We need a folding blade for a flask stirrer. Two equal blades, opposite each other, share one hub and one pin. They go folded through a neck 55 mm clear, then must sweep at least 180 mm at any speed, even a very low one.

The hub is 36 mm across. Its slot goes right through, 12.8 mm wide and 32 mm high, open below, and takes both blades side by side. The horizontal pin crosses it on the hub's axis, 13 mm below the slot's roof, and is 6.55 mm across. The roof is the only stop, for both positions; the blade folds down by 100°.

A blade must stay where it is put. To spread the blades, the user lowers them on the flask's round bottom and turns the shaft by hand. Flasks are 280 to 350 mm across.

Worst load: the full 1.6 N m on one blade's tip. Water, ethanol, acetone and a 121 °C autoclave must not harm it. 600 a year.

The blade touches the reaction, so it is PTFE, which stands the solvents and the autoclave. It is flat, so I mill it from 6 mm sheet without any mould. Two fill the 12.8 mm slot with 0.8 mm to spare.

It reaches 100 mm from the axis, for a 200 mm sweep. Folded, the pair fits a circle of about 50 mm. The full torque at one tip is 16 N, which bends the blade at the hub's rim with 16 x 82 / 188 = 7 MPa, bearable for PTFE when cold.

The 6.5 mm eye is 0.05 mm tight on the pin. I estimate 60 N mm of friction, against 20 N mm from the blade's weight, so it neither droops nor unfolds. This is to be tested after autoclaving.

Spread, the straight upper edge of the root lies against the slot's roof; folded, a slanted heel does. The corner between them is rounded to pass the roof. The lower edge sweeps up into a 40 mm radius at the tip, so that it slides on the glass and doesn't dig in.

The part in CadQuery (millimetres):

```python
"""Wing, spread: x runs out from the hub's axis, y up from the middle of the slot's height, 16 mm below its roof."""

from math import atan2, cos, radians, sin, tan
import cadquery as cq

PADDLE_D = 36
WING_SPAN = 200
WING_H = 32
WING_T = 6
WING_RISE, WING_BELLY, WING_TOE = 30, 18, 40  # how far its upper and lower edges sweep up, and the radius that joins the lower to the tip
EYE, EYE_D, WING_FOLD = (0, 3), 6.5, 100  # both fold on one pin, to 48 across for the flask's neck


def upright(x, y):
    """Selects the upright edge at a corner of the outline."""
    return cq.selectors.NearestToPointSelector((x, y, WING_T / 2))


root, tip, half = PADDLE_D / 2, WING_SPAN / 2, WING_H / 2
corner = EYE[0] - (half - EYE[1]) * tan(radians(WING_FOLD / 2))
heel = corner + WING_H * tan(radians(WING_FOLD - 90))  # folded, the edge down to it lies against the slot's roof

# the belly leaves the straight lower edge at a tangent
belly_r = (tip**2 + WING_BELLY**2) / (2 * WING_BELLY)
belly_a = atan2(WING_BELLY, tip)
belly_mid = (belly_r * sin(belly_a), belly_r * (1 - cos(belly_a)) - half)

wing = (
    cq.Workplane("XY")
    .moveTo(0, -half)
    .lineTo(heel, -half)
    .lineTo(corner, half)
    .lineTo(root, half)
    .tangentArcPoint((tip, half + WING_RISE), relative=False)
    .lineTo(tip, WING_BELLY - half)
    .threePointArc(belly_mid, (0, -half))
    .close()
    .moveTo(*EYE)
    .circle(EYE_D / 2)
    .extrude(WING_T)
)
wing = wing.edges(upright(tip, WING_BELLY - half)).fillet(WING_TOE)
wing = wing.edges(upright(corner, half)).fillet(half - EYE[1] + 1)
wing = wing.edges(upright(heel, -half) + upright(tip, half + WING_RISE)).fillet(1)

result = wing
```
